Four infrared emitters in a drone's sensor head look out through openings in its cap, one in the middle of each side, which have to be closed by something clear to infrared but dark to the eye. From the head's centre on the cap's lower rim, the cap measures 30 × 27.6 mm outside and leans in to 28 × 20.8 mm at 8.1 mm up and on to 22.6 × 19 mm at its top, 9.5 mm up, with a 1.1 mm wall and the underside of its roof at 8.4 mm; the openings are 8.6 mm wide, 3.6 mm high and open at the rim, which the head's base closes with a 1.1 mm wall. Inside stand a 24 × 21 mm board up to 1 mm, two 3 mm screw bosses at (7.2, 6.6) and (−7.2, −6.6), and a receiver's hood up to 7.1 mm, from which a 5.4 mm chimney rises into a hole in the roof at the centre.

Four separate panes would mean four tiny parts to place and glue. I join them into one spider: two crossed straps, 8.2 mm wide, run under the cap's roof and down its four sides, and each end thickens into a pane. The straps pass between the screw bosses.

The material is polycarbonate, tinted so that it looks black but passes infrared, and moulded in one pull from below.

The straps are 1.15 mm thick under the roof, which fits the 1.3 mm between the hood and the roof. The longer one thins to 0.8 mm at its two bends, under the cap's bevel, which is enough for a part that carries no load. Each pane steps out into its opening with 0.1 mm of play and ends 0.4 mm behind the cap's face, where it is less easily scratched. The openings locate the spider sideways, and the base's rim closes them from below, so it needs neither glue nor screws. A 5.7 mm hole in the middle lets the chimney through.

The part in CadQuery (millimetres):

```python
"""Head window. The cap's lower rim, from which the brief measures, lies at z = 59.5 (HEAD_SEAM)."""

import math
import cadquery as cq

WALL = 1.1
DRAFT = 1
RIB_DRAFT = 0.5
PLAY = 0.1
HEAD_SEAM = 59.5
HEAD_TOP = 69
HEAD_CAP = [(HEAD_SEAM, 30, 27.6, 4), (67.6, 28, 20.8, 1.8), (HEAD_TOP, 22.6, 19, 1.5)]
WINDOW_W = 8.6
WINDOW_H = 3.6
DOME_D = 5.4


def lean(height, angle=DRAFT):
    return abs(height) * math.tan(math.radians(angle))


def outline(corners, inset=0, z=0):
    """A closed wire round the corners (x, y, radius), which run anticlockwise, moved inward by inset."""
    points, arcs = [cq.Vector(x, y, z) for x, y, _ in corners], []
    for k, (point, corner) in enumerate(zip(points, corners)):
        come, go = (point - points[k - 1]).normalized(), (points[(k + 1) % len(points)] - point).normalized()
        half = math.atan2(come.cross(go).z, come.dot(go)) / 2
        inward = cq.Vector(0, 0, 1).cross(come + go).normalized()
        tip, radius = point + inward * (inset / math.cos(half)), max(corner[2] - inset, 0.2)
        reach = radius * math.tan(half)
        arcs.append((tip - come * reach, tip + inward * (radius * (1 / math.cos(half) - 1)), tip + go * reach))
    edges = []
    for arc, after in zip(arcs, arcs[1:] + arcs[:1]):
        edges += [cq.Edge.makeThreePointArc(*arc), cq.Edge.makeLine(arc[2], after[0])]
    return cq.Wire.assembleEdges(edges)


def within(levels, wall):
    """The (z, inset) levels one wall further in. They run upward from an open end; the last is a roof."""
    points = [cq.Vector(inset, z, 0) for z, inset in levels]
    points.append(points[-1] + cq.Vector(100, 0, 0))
    normals = [(b - a).normalized().cross(cq.Vector(0, 0, 1)) for a, b in zip(points, points[1:])]
    moved = [points[0] + cq.Vector(wall / normals[0].x, 0, 0)]
    moved += [p + (a + b) * (wall / (1 + a.dot(b))) for p, a, b in zip(points[1:], normals, normals[1:])]
    return [(p.y, p.x) for p in moved]


def post(d, root, tip, draft=RIB_DRAFT):
    """A round post or core, d across at z = tip and wider at z = root."""
    cone = cq.Solid.makeCone(d / 2 + lean(tip - root, draft), d / 2, tip - root, cq.Vector(0, 0, root), cq.Vector(0, 0, 1))
    return cq.Workplane(obj=cone)


def rib(length, width, root, tip, draft=RIB_DRAFT):
    """A rib or a blade of steel, length by width at z = tip and larger at z = root."""
    more = 2 * lean(tip - root, draft)
    return (
        cq.Workplane("XY", origin=(0, 0, root))
        .rect(length + more, width + more)
        .workplane(offset=tip - root)
        .rect(length, width)
        .loft(ruled=True)
    )


def pillow(length, width, radius):
    """An oblong with slightly bowed ends."""
    x, y = length / 2 - 0.8, width / 2
    return [
        (length / 2 + 0.2, 0, 40),
        (x, y, radius),
        (-x, y, radius),
        (-length / 2 - 0.2, 0, 40),
        (-x, -y, radius),
        (x, -y, radius),
    ]


def head_form(levels, wall=0):
    """levels run from the seam to the closed end."""
    moved = within([(z, -width / 2) for z, _, width, _ in levels], wall)
    wires = [
        outline(pillow(length, width, radius), inset + width / 2, z)
        for (_, length, width, radius), (z, inset) in zip(levels, moved)
    ]
    return cq.Workplane(obj=cq.Solid.makeLoft(wires, True))


def cross(width, root, tip):
    return rib(40, width, root, tip, DRAFT).union(rib(width, 40, root, tip, DRAFT))


def head_windows(inset=0):
    return cross(WINDOW_W - 2 * inset, HEAD_SEAM - 1, HEAD_SEAM + WINDOW_H - inset)


def make_head_window():
    """One infrared-clear spider inside the cap carries the four windows."""
    spider = head_form(HEAD_CAP, WALL + PLAY / 2).intersect(cross(WINDOW_W - 2 * PLAY - 0.2, HEAD_SEAM - 1, HEAD_TOP))
    windows = head_form(HEAD_CAP, 0.4).intersect(head_windows(PLAY))
    return (
        spider.union(windows)
        .cut(head_form(HEAD_CAP, 2 * WALL + PLAY))
        .cut(post(DOME_D + 3 * PLAY, HEAD_SEAM, HEAD_TOP))
    )


result = make_head_window()
```
